Each laser cutting head has two lenses, 30 mm across with a 6 mm edge and a clear aperture of 27 mm, and one mount must serve both places, 600 a year. In the first it stands on a ledge in a 38.5 mm bore, pushed sideways by up to 1 mm by screws 5 mm above its lower end; in the second it rides without touching in a 37 mm bore, held only by a post 8 mm wide and 6 mm high, whose end lies 17 mm from the lens axis, 5 mm above the lower end, with an M3 screw standing 3 mm out of it. A bought M32 × 0.75 ring, 8 mm long with a soft nose, keeps the lens in.

Lens and outside must run true to each other, so the cell is turned from 6061 and black anodised against stray light. It is 36 mm across, which gives 1.25 mm for centring in one bore and 0.5 mm of air in the other, and 26 mm long.

From below, a 27 mm aperture runs 10 mm up to the lens seat. The seat is 30.1 mm wide and 6 mm deep, and above it comes the M32 × 0.75 thread for the ring.

The 10 mm under the lens leaves solid wall for the mounting. A flat groove, 6.1 mm high and 1 mm deep, fits over the 6 mm post and keeps the cell level. Behind it, 3.5 mm of wall takes an M3 thread, and the screw's 3 mm stay short of the beam.

The model, in CadQuery:

```python
"""Lens cell."""

import cadquery as cq

CELL_D, CELL_LENGTH, LENS_D, APERTURE, LENS_THREAD = 36, 26, 30, 27, (32, 0.75)
FOCUS_POST = (8, 6)
LENS_SEAT, LENS_EDGE, LENS_CORE = 10, 6, LENS_THREAD[0] - LENS_THREAD[1]

# The half section of a turned piece; square edges are broken.
edge = 0.3
outer, aperture, seat = CELL_D / 2, APERTURE / 2, (LENS_D + 0.1) / 2
core, thread = LENS_CORE / 2, LENS_THREAD[0] / 2
lens_top = LENS_SEAT + LENS_EDGE
CELL_PROFILE = [
    (aperture + edge, 0),
    (outer - edge, 0),
    (outer, edge),
    (outer, CELL_LENGTH - edge),
    (outer - edge, CELL_LENGTH),
    (thread + edge, CELL_LENGTH),
    (thread, CELL_LENGTH - edge),
    (thread, lens_top + 2),
    (core, lens_top + 1.7),
    (core, lens_top + 0.7),
    (seat, lens_top),
    (seat, LENS_SEAT),
    (aperture + edge, LENS_SEAT),
    (aperture, LENS_SEAT - edge),
    (aperture, edge),
]

piece = cq.Workplane("XZ").polyline(CELL_PROFILE).close().revolve(360, (0, 0, 0), (0, 1, 0))

# The seat of the focus post, 1 deep, and its tapped M3 hole through the wall
pocket = cq.Workplane("XZ", origin=(0, outer + 1, 5)).rect(22, FOCUS_POST[1] + 0.1).extrude(2)
hole = cq.Workplane("XZ", origin=(0, outer - 1, 5)).circle(3 / 2).extrude(7)

result = piece.cut(pocket).cut(hole)
```
